This is the driven half of the left wing's flap on a survey aircraft. It fills an opening 104 mm wide; take distances from the opening's inboard wall and from the hinge axis, which is swept back 7°.

A 5 mm rod on the axis carries the flap and runs in both walls. It also turns the flap's other half. The rod has an M2 cross thread, 14 mm from the wall, reached from below. A control horn with a round 7 mm foot and an M2.5 thread hangs underneath, 55 mm from the wall and 52 mm behind the axis; its screw comes from above.

The wing is 22 mm thick at the axis inboard and 19 mm outboard. The trailing edge lies 78 to 68 mm behind. The flap goes 20° down against 130 N mm for both halves. 30 a year, flown in drizzle.

A flap should be light and keep the wing's outline, so this one is a hollow PA12 shell, sintered with a 0.9 mm skin and 1.6 mm end walls. A 4.2 mm hole in each end lets the powder out.

The nose is round about the hinge, with a radius of 9 to 11 mm, so the gap to the wing stays the same as the flap turns. Each end stands 1.6 mm off its wall.

The rod passes through a 5.3 mm bore with a lead-in at the inboard end. Round the cross screw the flap is solid for 10 mm. If all 130 N mm went through that screw, it would see 130 / 2.5 = 52 N at the rod's surface.

The horn's foot stands in a 7.3 mm socket inside a solid column that joins both skins. Its screw clamps 5.5 mm of nylon, so the push goes into the column and not into the thin skin.

The part in CadQuery (millimetres):

```python
"""Left outer flap, where it sits in the aircraft: x forward, y outboard, z up.

The opening's inboard wall is at y = 194; there the hinge axis lies at x = 385, z = 74."""

import math
import cadquery as cq

X, Y, Z = cq.Vector(1, 0, 0), cq.Vector(0, 1, 0), cq.Vector(0, 0, 1)
SLIDE = 0.3  # on the diameter of a printed or laser-cut bore: running play, or room for glue
LEAD_IN = 0.5
POWDER_HOLE = 4.2
ROOT_Y = 48
CRANK_Y = 321
# stations: nose, tail, thickness, camber
ROOT = (cq.Vector(777, ROOT_Y, 69), cq.Vector(310, ROOT_Y, 68), 0.13, 0.025)
CRANK = (cq.Vector(580, CRANK_Y, 80), cq.Vector(304, CRANK_Y, 76), 0.125, 0.025)
REFLEX = 0.9  # the mean line crosses the chord here and rises to the trailing edge
EDGE = 1.0  # thickness of trailing edges
SKIN = 0.9
END_RIB = 1.6
FLAP_ROOT_X, FLAP_CRANK_X = 403, 370  # hinge axis at root and crank
OUTER_FLAP = (194, 298)
FLAP_END = 1.6
TORQUE_D, TORQUE_FROM, TORQUE_LENGTH, TORQUE_SCREWS = 5, 51, 256, (70, 158)  # flap rod and its cross screws
HORN_D = 7
FLAP_HORN = (255, 52, 5.5)
TORQUE_SEAT = -5.5  # heads of the flaps' cross screws, below the axis


def rod(start, way, d, length):
    return cq.Solid.makeCylinder(d / 2, length, start, way)


def fair(points):
    return cq.Edge.makeSpline(points, parameters=list(range(len(points))))


def foil_point(station, s, side):
    """At a station, s of the chord back: on top (1), beneath (-1) or on the mean line (0)."""
    nose, tail, thickness, camber = station
    half = 5 * (0.2969 * math.sqrt(s) - 0.126 * s - 0.3516 * s**2 + 0.2843 * s**3 - 0.1036 * s**4)  # NACA four-digit thickness
    mean = 8 * s * (1 - s) * (REFLEX - s)
    chord = tail - nose
    rise = chord.Length * (camber * mean + side * thickness * half) + side * s * EDGE / 2
    return nose + chord * s + Z * rise


def chord_point(y, s, side=0):
    a, b = (foil_point(station, s, side) for station in (ROOT, CRANK))
    return a + (b - a) * ((y - ROOT_Y) / (CRANK_Y - ROOT_Y))


def wing_point(x, y, side=0):
    nose, tail = chord_point(y, 0).x, chord_point(y, 1).x
    return chord_point(y, (nose - x) / (nose - tail), side)


AXIS_START = wing_point(FLAP_ROOT_X, ROOT_Y)
AXIS_WAY = (wing_point(FLAP_CRANK_X, CRANK_Y) - AXIS_START).normalized()


def axis_at(y):
    return AXIS_START + AXIS_WAY * ((y - AXIS_START.y) / AXIS_WAY.y)


def hinge_plane(y):
    """On the axis at y: x forward, y along the hinge, z up."""
    forward = AXIS_WAY.cross(Z).normalized()
    return cq.Plane(axis_at(y), forward, forward.cross(AXIS_WAY))


def swept_mouth(y, d, way):
    """The lead-in of a bore along the swept axis, where it enters the face at y going outboard (1) or inboard (-1)."""
    rims = ((-0.2, d / 2 + LEAD_IN + 0.2), (LEAD_IN + 0.2, d / 2 - 0.2))
    wires = [cq.Workplane(cq.Plane(axis_at(y + way * deep), X, Y)).ellipse(r / AXIS_WAY.y, r).val() for deep, r in rims]
    return cq.Solid.makeLoft(wires, True)


def nose_radius(y):
    x = axis_at(y).x
    return (wing_point(x, y, 1).z - wing_point(x, y, -1).z) / 2


def nose_arc(centre, r):
    """An arc about the swept hinge as the plane of a rib cuts it, from the top round the front."""
    turns = [math.pi * k / 6 for k in range(7)]
    return [centre + X * (r * math.sin(t) / AXIS_WAY.y) + Z * (r * math.cos(t)) for t in turns]


def surface_section(y, inset=0.0):
    centre, r, tail = axis_at(y), nose_radius(y), chord_point(y, 1).x
    tail += (centre.x - tail) * inset / r * 0.9
    upper, lower = ([wing_point(tail + (centre.x - tail) * k / 3, y, side) - Z * (side * inset) for k in range(4)] for side in (1, -1))
    return cq.Wire.assembleEdges([
        fair(upper),
        fair(nose_arc((upper[-1] + lower[-1]) * 0.5, r - inset)),
        fair(lower[::-1]),
        cq.Edge.makeLine(lower[0], upper[0]),
    ])


def surface_loft(y0, y1, inset=0.0):
    return cq.Workplane(obj=cq.Solid.makeLoft([surface_section(y, inset) for y in (y0, y1)], True))


y0, y1 = OUTER_FLAP[0] + FLAP_END, OUTER_FLAP[1] - FLAP_END

# the seats of the horn and its screw
horn_y, behind, grip = FLAP_HORN
horn_plane = hinge_plane(horn_y)
spot = horn_plane.toWorldCoords((-behind, 0, 0))
top = wing_point(spot.x, spot.y, 1).z - spot.z - 0.5
head = horn_plane.toWorldCoords((-behind, 0, top))
horn = horn_plane.toWorldCoords((-behind, 0, top - grip))
horn_up = horn_plane.zDir

# the torque rod and its cross screw
torque_start = hinge_plane(TORQUE_FROM)
cross_screw = TORQUE_SCREWS[1]
seat = torque_start.toWorldCoords((0, cross_screw, TORQUE_SEAT))
seat_up = torque_start.zDir
boss = (
    cq.Workplane(torque_start)
    .center(0, cross_screw)
    .box(2 * TORQUE_D, 10, 40)
)

room = (
    surface_loft(y0 + END_RIB, y1 - END_RIB, SKIN)
    .cut(rod(horn - horn_up * 20, horn_up, HORN_D + 3.5, 50))
    .cut(boss)
)

# A hollow flap with a round nose
surface = surface_loft(y0, y1).cut(room)
for y in (y0, y1):
    surface = surface.cut(rod(wing_point(axis_at(y).x - TORQUE_D - 5, y) - Y * 3, Y, POWDER_HOLE, 6))

result = (
    surface
    .cut(rod(torque_start.toWorldCoords((0, -20, 0)), AXIS_WAY, TORQUE_D + SLIDE, TORQUE_LENGTH + 21))
    .cut(swept_mouth(y0, TORQUE_D + SLIDE, 1))
    .cut(rod(head, horn_up, 5.2, 5))
    .cut(rod(horn, horn_up * -1, HORN_D + SLIDE, 10))
    .cut(rod(horn, horn_up, 2.5 + SLIDE, 12))
    .cut(rod(seat, seat_up * -1, 4.4, 12))
    .cut(rod(seat, seat_up, 2 + SLIDE, 11.5))
)
```
